Floor of an indoor battery cabinet, 1,000 a year, on four M12 feet and, when empty, castors. From the front middle of its 600 × 1,016 top face (x right, y back), feet and posts are at (±280, 30 and 986), castor plates at (±217, 116 and 900; four M8, 54 square, tapped through floor and 6 mm castor bars welded under it), side-panel hooks 30 wide at (±278, 208 and 808), a 20 mm bush at (247, 26), M5 screws for guards, support and stay at (−199, 762), (−139, 830), (−229 and −109, 972), (−10 and 150, 871), (±276, 378.5 and 478.5) and (−79 and 228, 33), and 15 harness ties between x −17 and 200. On each side edge two uprights press 2.23 kN each at y 186 and 671, above a 3 mm angle sill, web at x ±262, foot 38 below the top; floor brackets need M8 pairs 40 apart at y 256 and rear x ±120, 23 down.

Two uprights stand between the feet, so each side edge has to work as a beam. I fold all four edges down 38 in 3 mm S235; with the sill, a side edge becomes a 38 × 38 × 3 box. Over 956 mm between feet the bending moment is 1.86 kN × 315 mm = 586 N·m, and on 4.5 cm³ that gives 129 MPa, against a yield of 235.

A turret press suits a thousand sheets a year with this many holes; it also taps the M5 holes and the brackets' threads, and forms the details. The castors' holes are drilled and tapped after welding. The brackets' M8 threads would have only 3 mm in plain sheet, so collars drawn 1.5 inward give them 4.5. Slots of 4 × 32 leave the panel hooks 1 mm at each end. Fifteen straps, 6 wide, are slit and pressed up 5.5, so a cable tie passes under each and no separate clips are needed. The base is powder coated after welding.

The model, in build123d:

```python
"""Base pan. Its origin is the middle of the top face, 508 behind the brief's datum.
POST_Y, UPRIGHT_Y and the like count from the face of the cabinet's door, 34 in front of the pan."""

import math
from build123d import *

WIDTH = 600
HALF = WIDTH / 2
COLLAR_H = 1.5
SKIN_R = 2  # inside radius of the folds in the side panels, whose hooks enter the slots
DECK_BRIDGE = (32, 6, 5.5)
FRAME_FRONT, FRAME_REAR = 34, 1050
FRAME_MID, FRAME_DEPTH = (FRAME_FRONT + FRAME_REAR) / 2, FRAME_REAR - FRAME_FRONT
FLOOR_GAP, DECK, BASE_T = 41, 79, 3
POST_D = 60
POST_Y = (FRAME_FRONT + POST_D / 2, FRAME_REAR - POST_D / 2)
BAY_HALF = 262  # between the uprights, which are welded on spacers, and between the sills under them
UPRIGHT_Y = (220, 705)
ANCHOR_X, ANCHOR_Y, ANCHOR_PITCH, ANCHOR_DROP = 120, 290, 40, 23  # pairs of M8 threads for pallet and floor brackets
DECK_TIE_X, DECK_TIE_PITCH, PANEL_TIE, CROSS_TIES = (0, 100, 200), 120, (-17, 215), ((75, 300), (75, 330))
DECK_TIE_Y = [740 - DECK_TIE_PITCH * k for k in range(4)]
DECK_TIES = [*[(x, y) for x in DECK_TIE_X for y in DECK_TIE_Y], PANEL_TIE]
BUSH_AT = (247, 60)
BUSH_HOLE = 20
CASTOR_X = 217
CASTOR_Y = (150, 934)
CASTOR_HOLES = 54
FOOT_X = 280
HINGE_X = -286
HINGE_Y = 7.5
DOOR_SWING = 120
STAY_PIVOT = (-160, 43)
STAY_L = 340
STAY_PLAY = 0.2
TRACK_Y = 67
TRACK_LAND = 14
TRACK_RAMP = 16
TRACK_FOOT = 22
TRACK_SCREW = 7
SHOULDER_D = 8
HOOK_Y = 300
HOOK_W = 30
HOOK_IN = 22
HOOK_SLOT = 4
PLANE_Y = 774
PLANE_D = 106
SUPPORT_Y = 830
SUPPORT_T = 2
SUPPORT_SCREWS = [(-30, -34), (30, 34)]
GUARD_Y = PLANE_Y + PLANE_D
GUARD_T = 2
LAP_GUARD_T = 2
LAP_GUARD_SCREWS = [(x, GUARD_Y + 25) for x in (-10, 150)]
SHIELD_Y = 990
SHIELD_SCREWS = [(-60, 16), (60, 16)]
SIDE_GUARD_Y = sum(UPRIGHT_Y) / 2
SIDE_GUARD_T = 2
SIDE_GUARD_SCREWS = [(14, s * 50) for s in (-1, 1)]
BREAKER_X = -169
CUT = Mode.SUBTRACT
UP = (0, 0, 1)
FRONT = (0, -1, 0)
REAR = (0, 1, 0)
RIGHT = (1, 0, 0)


def pierce(plane, points, d, depth):
    """Round holes from a sketch plane."""
    with BuildSketch(plane) as holes:
        with Locations(*points):
            Circle(d / 2)
    extrude(holes.sketch, depth, mode=CUT)


def strip(start, heading, steps, t):
    """Section of sheet t thick, left of a line of flats (lengths) and bends (angle, inside radius)."""
    at, way = Vector(*start), Vector(1, 0).rotate(Axis.Z, heading)
    left = way.rotate(Axis.Z, 90)
    edges = [Edge.make_line(at, at + left * t)]
    for step in steps:
        if isinstance(step, tuple):
            angle, r = step
            centre = at + left * (r + t if angle > 0 else -r)
            for arm in (at - centre, at + left * t - centre):
                edges.append(Edge.make_three_point_arc(*(centre + arm.rotate(Axis.Z, angle * f) for f in (0, 0.5, 1))))
            at, way, left = centre + (at - centre).rotate(Axis.Z, angle), way.rotate(Axis.Z, angle), left.rotate(Axis.Z, angle)
        else:
            edges += [Edge.make_line(p, p + way * step) for p in (at, at + left * t)]
            at += way * step
    section = Face(Wire([*edges, Edge.make_line(at, at + left * t)]))
    return section if section.normal_at().Z > 0 else -section


def folded(corners, t, radius=None):
    """Section of sheet t thick, left of the line through the corners; the inside radius is t, the one given, or a corner's third number."""
    legs = [Vector(*b[:2]) - Vector(*a[:2]) for a, b in zip(corners, corners[1:])]
    steps, used = [], 0
    for corner, a, b in zip(corners[1:], legs, legs[1:]):
        turn, r = math.atan2(a.cross(b).Z, a.dot(b)), (*corner, radius or t)[2]
        setback = (r + t if turn > 0 else r) * math.tan(abs(turn) / 2)
        steps += [a.length - used - setback, (math.degrees(turn), r)]
        used = setback
    return strip(corners[0], math.degrees(math.atan2(legs[0].Y, legs[0].X)), [*steps, legs[-1].length - used], t)


def channel(width, depth, t, radius=None):
    """A channel with its back on v = 0 and its flanges toward -v."""
    return folded([(width / 2, -depth), (width / 2, 0), (-width / 2, 0), (-width / 2, -depth)], t, radius)


def pan(length, width, depth, t, radius=None):
    """A sheet with its face on z = 0 and four flanges folded down."""
    corner = t + (radius or t)
    extrude(Plane.XZ * channel(length, depth, t, radius), width / 2 - corner, both=True)
    extrude(Plane.YZ * channel(width, depth, t, radius), length / 2 - corner, both=True)


def collars(plane, points, d, t, height=COLLAR_H):
    """Tapped holes whose collars are drawn out of the sheet's face, along the plane's normal."""
    with BuildSketch(plane) as rims:
        with Locations(*points):
            Circle((d + t) / 2)
    extrude(rims.sketch, height)
    pierce(plane.offset(height), points, d, -math.copysign(abs(height) + t, height))


def bridges(places, size, t):
    """Straps slit along x and pressed up from the sheet's face; a cable tie passes under each."""
    length, width, height = size
    mitre = t * math.tan(math.radians(45 / 2))
    for drop, foot, mode in ((0, length + mitre, Mode.ADD), (t, length - mitre, CUT)):
        with BuildSketch(*[Plane(place.offset(-drop).origin, place.x_dir, -place.y_dir) for place in places]) as ramps:
            Trapezoid(foot, height, 45, align=(Align.CENTER, Align.MIN))
        extrude(ramps.sketch, width / 2, both=True, mode=mode)


def deck_bridges():
    return [Plane((x, y - FRAME_MID, 0), along, UP) for ties, along in ((DECK_TIES, REAR), (CROSS_TIES, RIGHT)) for x, y in ties]


def anchor_collars():
    """On the inner faces of the pan's side and rear flanges."""
    pair = (-ANCHOR_PITCH / 2, ANCHOR_PITCH / 2)
    return [*[Plane((s * (HALF - BASE_T), ANCHOR_Y - FRAME_MID + y, -ANCHOR_DROP), z_dir=(-s, 0, 0)) for s in (-1, 1) for y in pair],
            *[Plane((s * ANCHOR_X + x, FRAME_DEPTH / 2 - BASE_T, -ANCHOR_DROP), z_dir=FRONT) for s in (-1, 1) for x in pair]]


def deck_screws():
    """Two each for terminal support, lap guard, terminal guard and side guards: x, y and the thickness that they hold."""
    return [*[(BREAKER_X + x, SUPPORT_Y + y, SUPPORT_T) for x, y in SUPPORT_SCREWS], *[(x, y, LAP_GUARD_T) for x, y in LAP_GUARD_SCREWS],
            *[(BREAKER_X + x, SHIELD_Y + y, GUARD_T) for x, y in SHIELD_SCREWS],
            *[(s * (BAY_HALF + x), SIDE_GUARD_Y + y, SIDE_GUARD_T) for s in (1, -1) for x, y in SIDE_GUARD_SCREWS]]


def stay_slider(swing):
    """The x of the stay's sliding pin when the door stands so many degrees open."""
    hinge = Vector(HINGE_X, HINGE_Y)
    pivot = hinge + (Vector(STAY_PIVOT) - hinge).rotate(Axis.Z, -swing)
    return pivot.X + math.sqrt(STAY_L ** 2 - (TRACK_Y - pivot.Y) ** 2)


def track_ends(beyond=0):
    """The x of the two centres of the slot in the door stay's track, or so far beyond them. The shut door's pin stays clear of the far end."""
    return stay_slider(DOOR_SWING) + STAY_PLAY - beyond, stay_slider(0) + SHOULDER_D / 2 + beyond


def track_screws():
    return track_ends(TRACK_LAND + TRACK_RAMP + TRACK_FOOT - TRACK_SCREW)


with BuildPart() as base:
    pan(WIDTH, FRAME_DEPTH, DECK - FLOOR_GAP, BASE_T)
    with BuildSketch(Plane((0, -FRAME_MID, 0))):
        with Locations(*[(s * FOOT_X, y) for s in (-1, 1) for y in POST_Y]):
            Circle(13 / 2)
        with Locations(*[(s * CASTOR_X, y) for s in (-1, 1) for y in CASTOR_Y]):
            with GridLocations(CASTOR_HOLES, CASTOR_HOLES, 2, 2):
                Circle(8 / 2)  # tapped M8 in line with the castor bars
        with Locations((0, FRAME_MID)):
            with GridLocations(WIDTH - 2 * (HOOK_IN - SKIN_R) - HOOK_SLOT, 2 * HOOK_Y, 2, 2):
                Rectangle(HOOK_SLOT, HOOK_W + 2)  # the side panels hook in here
        with Locations(*[(x, y) for x, y, _ in deck_screws()], *[(x, TRACK_Y) for x in track_screws()]):
            Circle(5 / 2)  # tapped M5
        with Locations(BUSH_AT):
            Circle(BUSH_HOLE / 2)
    extrude(amount=-BASE_T, mode=CUT)
    for flange in anchor_collars():
        collars(flange, [(0, 0)], 8, BASE_T)  # tapped M8
    bridges(deck_bridges(), DECK_BRIDGE, BASE_T)

result = base.part
```
